This wall closes one side of a tracked robot's sealed, welded hull and carries a track frame; 120 are needed a year. In mm from the robot's middle (y rearward) and the floor (z), the 4 mm belly's outside runs through (-620, 378), (-634, 332), (-570, 175), (-470, 140), (520, 140), (590, 195) and (590, 378), with 10 mm bend radii. M10 frame bolts pass at z 324, y -351, -60 and 200, and at (-475.8, 199.6), (-334.5, 210.4), (-39.5, 210.4) and (218.4, 213.8); a drive with a 90 mm pilot and six M10 bolts on 112 mm, one at the top, sits at (510, 265). Body panels take M6 screws at (-543, 410), (-160, 456), (20, 392), (361, 426) and (527, 392). The robot's whole 4.2 kN may rest on one track, 105 mm outboard, in hot spray.

Everything on this wall lies in one plane, so a flat laser-cut plate does the whole job without a bend. S235 welds readily to the belly and is painted with it.

The load tries to swing the frame's foot outward: 4.2 kN × 105 mm over the 115 mm between the bolt rows is 3.8 kN, or about 1 kN for each of the four lower bolts. I choose 6 mm. That spreads the pull, and it also gives an M6 thread six full turns, so the panel screws need no nuts.

The outline follows the belly's outside, including its 10 mm corners, so that the weld has an even seam. Five ears, 30 mm wide, rise past the top edge and carry the tapped holes, each with 10 mm of plate above its centre. The frame and drive bolts get 11 mm holes. The pilot gets 90.5 mm, which leaves a laser-cut edge 0.25 mm clear all round.

CAD program (OpenSCAD, mm):

```openscad
// Hull side. Flat: x is the robot's y, y its z.

$fn = 96;

CLEAR_10 = 11;  // M10 clearance hole
HULL_TOP = 378;
FLOOR_Z = 140;
FRONT_Y = -620;
REAR_Y = 590;
SIDE_T = 6;
BELLY_T = 4;
NOSE = [-634, 332];
CHIN = [-570, 175];
HULL_LINE = [[FRONT_Y, HULL_TOP], NOSE, CHIN, [-470, FLOOR_Z], [520, FLOOR_Z], [REAR_Y, 195], [REAR_Y, HULL_TOP]];  // [y, z]
// [y, z]: a straight driver passes the track to each
SHELL_EARS = [[-543, 410], [-160, 456]];
BODY_EARS = [[20, 392], [361, 426], [527, 392]];
BELT_T = 14;
LUG_HIGH = 12;
WHEEL_D = 130;
WHEEL_Z = LUG_HIGH + BELT_T + WHEEL_D / 2;
WHEELS_Y = [-407, -182, 113, 365];
ARM = [117, -65];  // pivot to axle
PIVOTS = [for (y = WHEELS_Y) [y, WHEEL_Z] - ARM];
SPROCKET_AT = [510, 265];
BAR_Z = 314;
BAR_HIGH = 20;
BOLT_Z = BAR_Z + BAR_HIGH / 2;
PIN_D = 19.9;
BAR_BOLTS = [for (y = [-351, -60, 200]) [y, BOLT_Z]];  // through to the hull
ARM_DROOP = [10, 4, 4, 10];
// an arm's tail ends its droop on a frame pin
TAIL_LONG = 65;
TAIL_WIDE = 20;
TAIL_ANGLES = [70, 145, 145, 145];
CARTRIDGE_PILOT = 90;
CARTRIDGE_BOLTS = 112;
ARC_STEPS = 24;
eps = 0.1;

function polar(r, angle) = r * [cos(angle), sin(angle)];

function unit(v) = v / norm(v);

function xy(c) = [c[0], c[1]];

// Points of an arc of radius r that rounds the corner here, between its neighbours.
function arc(before, here, after, r) =
    let (
        back = unit(before - here),
        on = unit(after - here),
        half = acos(back * on) / 2,
        inward = unit(back + on),
        centre = here + inward * r / sin(half),
        middle = atan2(-inward[1], -inward[0]),
        sweep = 180 - 2 * half
    )
    [for (i = [0:ARC_STEPS]) centre + polar(r, middle + sweep * (i / ARC_STEPS - 0.5))];

// A convex face through corners [x, y], or [x, y, radius] for a rounded one, counterclockwise.
module outline(corners) {
    n = len(corners);
    polygon([
        for (k = [0:n - 1])
            let (c = corners[k])
            each len(c) < 3
                ? [c]
                : arc(xy(corners[(k + n - 1) % n]), xy(c), xy(corners[(k + 1) % n]), c[2])
    ]);
}

// Where a pin of diameter d, r from an arm's pivot, meets its tail.
function under_tail(k, r, d, droop = 0) =
    PIVOTS[k] + polar(r, TAIL_ANGLES[k] - droop - asin((TAIL_WIDE + d) / 2 / r));

REBOUND_PINS = [for (k = [0:len(ARM_DROOP) - 1]) under_tail(k, TAIL_LONG, PIN_D, ARM_DROOP[k])];
FRAME_BOLTS = concat(BAR_BOLTS, REBOUND_PINS);
EARS = concat(SHELL_EARS, BODY_EARS);

module plate() {
    last = len(HULL_LINE) - 1;
    outline([
        for (k = [0:last])
            k == 0 || k == last ? HULL_LINE[k] : [HULL_LINE[k][0], HULL_LINE[k][1], 2.5 * BELLY_T]
    ]);
    for (e = EARS)
        outline([
            [e[0] - 15, HULL_TOP - 5],
            [e[0] + 15, HULL_TOP - 5],
            [e[0] + 15, e[1] + 10, 5],
            [e[0] - 15, e[1] + 10, 5]
        ]);
}

module holes() {
    for (p = EARS)
        translate(p) circle(3);
    for (p = FRAME_BOLTS)
        translate(p) circle(d = CLEAR_10);
    translate(SPROCKET_AT) {
        circle(CARTRIDGE_PILOT / 2 + 0.25);
        for (i = [0:5])
            translate(polar(CARTRIDGE_BOLTS / 2, 30 + 60 * i)) circle(d = CLEAR_10);
    }
}

difference() {
    linear_extrude(SIDE_T) plate();
    translate([0, 0, -eps]) linear_extrude(SIDE_T + 2 * eps) holes();
}
```
